- Carries the right front wheel of a robotic mower and lets it swivel without end. When the mower is lifted it must drop 8 mm.
- Datum: swivel axis, heights from the ground.
- Two bushes in the body, 8.06 mm bore, lie between z = 121 and 151. A load collar of 8 mm bore fits under them, from z = 114.5 to 121, held by a 2.5 mm cross pin at z = 118.
- A washer and a 12 mm ring magnet with a 4.2 mm hole sit on top, 8 mm above the upper bush.
- Wheel: 92 mm diameter, 43 mm wide, centre 24 mm behind the axis at z = 46, mid-plane through the axis. It slides on from the inboard side.
- Its two 608 bearings span from 12 mm inboard to 20.5 mm outboard; a 6 mm long washer follows outboard.
- Load: 150 N upward at the wheel. Wet grass and mud.
- 6,000 a year.

One rod can be axle, leg, arm and stem, which saves a fork and its joints. I take 7.94 mm (5/16 inch) bar in stainless 304: it slips into the 608 bearings and runs freely in the bushes.

Three bends of 12 mm radius shape it. The leg stands 39 mm outboard, so the axle is still straight for 27 mm, just past the washer. The arm runs at z = 102 and passes 6 mm above the tyre. The upper bend ends at z = 114, just below the collar.

The leg is bent hardest: 150 × 39 = 5,850 N mm, over 49 mm³, gives 119 MPa, against about 205 MPa yield for soft bar.

Both ends are drilled and tapped M4, 10 mm deep, one for the magnet's screw and one to hold the wheel on. The stem top is at z = 159, which leaves the 8 mm drop. A 2.5 mm cross hole takes the collar's pin.

CAD program (CadQuery, mm):

```python
"""Right caster stem."""

import cadquery as cq

CASTER_R = 46
TRAIL = 24
STEM_D, PIN_D = 7.938, 2.5  # 5/16 inch bar, a slip fit in 608 bearings; ISO 8752 spring pin
ROD_BEND = 12
ROD_OUT = 39
ROD_ARM_Z = 102
STEM_TOP = 159
CASTER_BEARINGS = (-12, 13.5)
COLLAR_Z = (114.5, 121)


def turned(points):
    """A section (radius, z), revolved about z."""
    return cq.Workplane("XZ").polyline(points).close().revolve(360, (0, 0), (0, 1)).val()


def stem_path():
    """The caster rod's corners, from the end of its axle to the top of its stem."""
    return [
        cq.Vector(CASTER_BEARINGS[0] + 0.2, TRAIL, CASTER_R),
        cq.Vector(ROD_OUT, TRAIL, CASTER_R),
        cq.Vector(ROD_OUT, TRAIL, ROD_ARM_Z),
        cq.Vector(0, 0, ROD_ARM_Z),
        cq.Vector(0, 0, STEM_TOP),
    ]


def bent(corners, radius):
    """A wire through the corners, each a right angle, rounded to the radius."""
    edges, start = [], corners[0]
    for a, b, c in zip(corners, corners[1:], corners[2:]):
        before, after = (b - a).normalized(), (c - b).normalized()
        p, q = b - before * radius, b + after * radius
        edges += [cq.Edge.makeLine(start, p), cq.Edge.makeTangentArc(p, before, q)]
        start = q
    edges.append(cq.Edge.makeLine(start, corners[-1]))
    return cq.Wire.assembleEdges(edges)


STEM_PIN_Z, STEM_TAP, STEM_DRILL = sum(COLLAR_Z) / 2 + 0.25, 10, 13
hand = -1

corners = stem_path()
axle_end = cq.Plane(corners[0], normal=(1, 0, 0))
stem_end = cq.Plane(corners[-1], normal=(0, 0, -1))
hole = turned([(0, 0), (2, 0), (2, STEM_TAP), (1.65, STEM_TAP), (1.65, STEM_DRILL - 1), (0, STEM_DRILL)])  # M4
pin = (
    cq.Workplane(cq.Plane((0, 0, STEM_PIN_Z), normal=(ROD_OUT, TRAIL, 0)))
    .circle(PIN_D / 2)
    .extrude(5, both=True)
)

stem = (
    cq.Workplane(axle_end)
    .circle(STEM_D / 2)
    .sweep(bent(corners, ROD_BEND))
    .cut(hole.moved(axle_end.location))
    .cut(hole.moved(stem_end.location))
    .cut(pin)
)
if hand < 0:
    stem = stem.mirror("YZ")

result = stem
```
